- Forearm and hand of a desk robot's left arm. It must read as a flat hand with a thumb, and it carries nothing.
- Datum: elbow axis at mid-servo; z away from the body, x to the rear, y up the arm.
- Elbow servo: x ±10, z ±11.5, its tail ending at y = −24.5. Holes for 2 mm tapping screws at x = ±8, y = −22.5, in both z faces.
- The fork that holds the servo comes down to y = −14 when the elbow is fully bent.
- Fingertip: 150 to 190 mm from the axis.
- With the arm hanging, a tablet's edge is 29.5 mm toward the body, and its back is 29 mm ahead of the axis.
- The shoulder, 85 mm above, has 0.06 N m to spare when the arm is level, counted with a 30 g forearm.
- The servo's lead arrives on the rear flank and needs anchoring.
- Five a year; people touch it.

Mass at the end of the arm is the main problem. A solid hand of this size would weigh about 100 g. The extra 70 g, centred 178 mm from the shoulder, adds 0.12 N m, twice what is spare. So it is a shell with 1.5 mm walls, about 30 g, solid only in the last 15 mm, the thumb and the floor of the cuff.

Sintered PA12 makes a closed hollow in one piece. The powder leaves by a 13 mm hole at the bottom of the cuff, which the servo then covers.

The cuff starts at y = −18.5, 4.5 mm below the fork at full bend. It takes 6 mm of the servo's tail, with four screws.

Below the cuff the paddle is 33 mm wide and 22 mm thick, and thins as it curls toward the body. The tip is at 170 mm. Its inner side reaches 18 mm inward, 11.5 mm short of the tablet's edge. The thumb stands out at the front, about level with the tablet's back, and also keeps more than 11 mm from its edge. A tab on the rear flank takes the lead's tie.

CAD program (CadQuery, mm):

```python
"""Left paddle. Forearm and hand in one, hollow, with a cuff over the elbow servo's tail."""

import cadquery as cq

PLAY = 0.15  # a side, where a printed pocket takes a part
LEAD_IN = 0.5
M2_CLEAR = 2.4
SERVO_W, SERVO_T = 20, 23
SERVO_TAIL = 24.5
SERVO_FACE = SERVO_T / 2
CASE_HOLE_X = 8
TAIL_HOLE_Y = -22.5
TAIL_HOLES = [(x, TAIL_HOLE_Y) for x in (-CASE_HOLE_X, CASE_HOLE_X)]
SOCKET_Y = -13
WALL = 2.5
SEAT_X, SEAT_Z = SERVO_W / 2 + PLAY, SERVO_FACE + PLAY
SLEEVE_MOUTH = -18.5  # where a sleeve over the servo's tail begins
SLEEVE_Z = SEAT_Z + WALL
TIE_BAR = (3, 2)
TIE_WAY = (3.2, 1.4)
TIE_FLANK_Z = 6
TIE_FLANK_L = 7
CUFF_W, CUFF_END = 25.5, -29
PADDLE_WALL = 1.5
PADDLE_ROWS = [(29, -11, 11, 16.5, -16.5, 5), (50, -11, 11, 16.5, -16.5, 5), (75, -10.5, 10.5, 16.5, -16.5, 5), (100, -10.5, 10, 16.5, -16.5, 5),
               (118, -11, 9.5, 16.5, -16.5, 5), (133, -12.5, 8, 16.5, -16.5, 5), (145, -14.5, 4.5, 16.5, -16.5, 5), (155, -17, 0, 16, -16.5, 5),
               (162, -18, -4.5, 14.5, -16.5, 4.5), (167, -18, -9, 10, -15, 3.5), (170, -17, -13, 2, -11, 1.7)]
THUMB_ROOT, THUMB_TIP, THUMB_D = (-12, -126, -4.5), (-24.5, -136, -13), (13, 9.5)
POWDER_HOLE = 13


def paddle_body(rows, depth):
    sections = []
    for along, palm, back, rear, front, radius in rows:
        section = (
            cq.Workplane("XZ", origin=((rear + front) / 2, -along, (palm + back) / 2))
            .rect(rear - front - 2 * depth, back - palm - 2 * depth)
            .val()
        )
        sections.append(section.fillet2D(radius - depth, section.Vertices()))
    return cq.Workplane(obj=cq.Solid.makeLoft(sections))


def tie_ways(at, bar=TIE_BAR):
    """A cable tie's way round a bar. The bar's top is the seat, and faces +X."""
    seat = cq.Workplane(cq.Plane(at, (0, 0, 1), (1, 0, 0)))
    slots = seat.rarray(1, bar[0] + TIE_WAY[1], 1, 2).rect(*TIE_WAY).extrude(-bar[1])
    under = seat.workplane(offset=-bar[1]).rect(TIE_WAY[0], bar[0] + 2 * TIE_WAY[1]).extrude(-TIE_WAY[1])
    return slots.union(under)


# Hollow paddle with its thumb
thumb = cq.Vector(*THUMB_TIP) - cq.Vector(*THUMB_ROOT)
thumb_cone = cq.Solid.makeCone(THUMB_D[0] / 2, THUMB_D[1] / 2, thumb.Length, cq.Vector(*THUMB_ROOT), thumb)
thumb_end = cq.Workplane(cq.Plane(THUMB_TIP, normal=thumb)).sphere(THUMB_D[1] / 2 + 0.05)
hollow = paddle_body([(PADDLE_ROWS[0][0] + WALL, *PADDLE_ROWS[0][1:]), *PADDLE_ROWS[1:-3]], PADDLE_WALL)
paddle = paddle_body(PADDLE_ROWS, 0).union(cq.Workplane(obj=thumb_cone)).union(thumb_end).cut(hollow)

# Cuff
mouth = cq.Workplane("XZ", origin=(0, SLEEVE_MOUTH, 0))
cuff = mouth.rect(CUFF_W, 2 * SLEEVE_Z).extrude(SLEEVE_MOUTH - CUFF_END).edges("|Y").fillet(2)
paddle = paddle.union(cuff)

# A tab for a tie beside the plug whose lead moves
tie_x = SEAT_X + TIE_WAY[1] + TIE_BAR[1]
tab_x, tab_y = SEAT_X + LEAD_IN, SLEEVE_MOUTH - WALL
tab = cq.Workplane("XY", origin=(tab_x, tab_y, TIE_FLANK_Z - TIE_FLANK_L / 2)).box(
    tie_x - tab_x, SOCKET_Y + TIE_BAR[0] / 2 - tab_y, TIE_FLANK_L, centered=False
)
paddle = paddle.union(tab).cut(tie_ways((tie_x, SOCKET_Y, TIE_FLANK_Z)))

# Pocket for the servo's tail, with a lead-in at its mouth
pocket = mouth.rect(2 * SEAT_X, 2 * SEAT_Z).extrude(SERVO_TAIL + SLEEVE_MOUTH + 0.1)
lead_in = (
    mouth.rect(2 * SEAT_X + 2 * LEAD_IN, 2 * SEAT_Z + 2 * LEAD_IN)
    .workplane(offset=LEAD_IN)
    .rect(2 * SEAT_X, 2 * SEAT_Z)
    .loft(combine=False)
)
paddle = paddle.cut(pocket).cut(lead_in)

# A screw at each of the tail's four corners, and the powder hole into the hollow
screws = cq.Workplane("XY").pushPoints(TAIL_HOLES).circle(M2_CLEAR / 2).extrude(SLEEVE_Z, both=True)
powder_hole = (
    cq.Workplane("XZ", origin=(0, -SERVO_TAIL, 0))
    .circle(POWDER_HOLE / 2)
    .extrude(PADDLE_ROWS[0][0] + WALL + 1 - SERVO_TAIL)
)

result = paddle.cut(screws).cut(powder_hole)
```
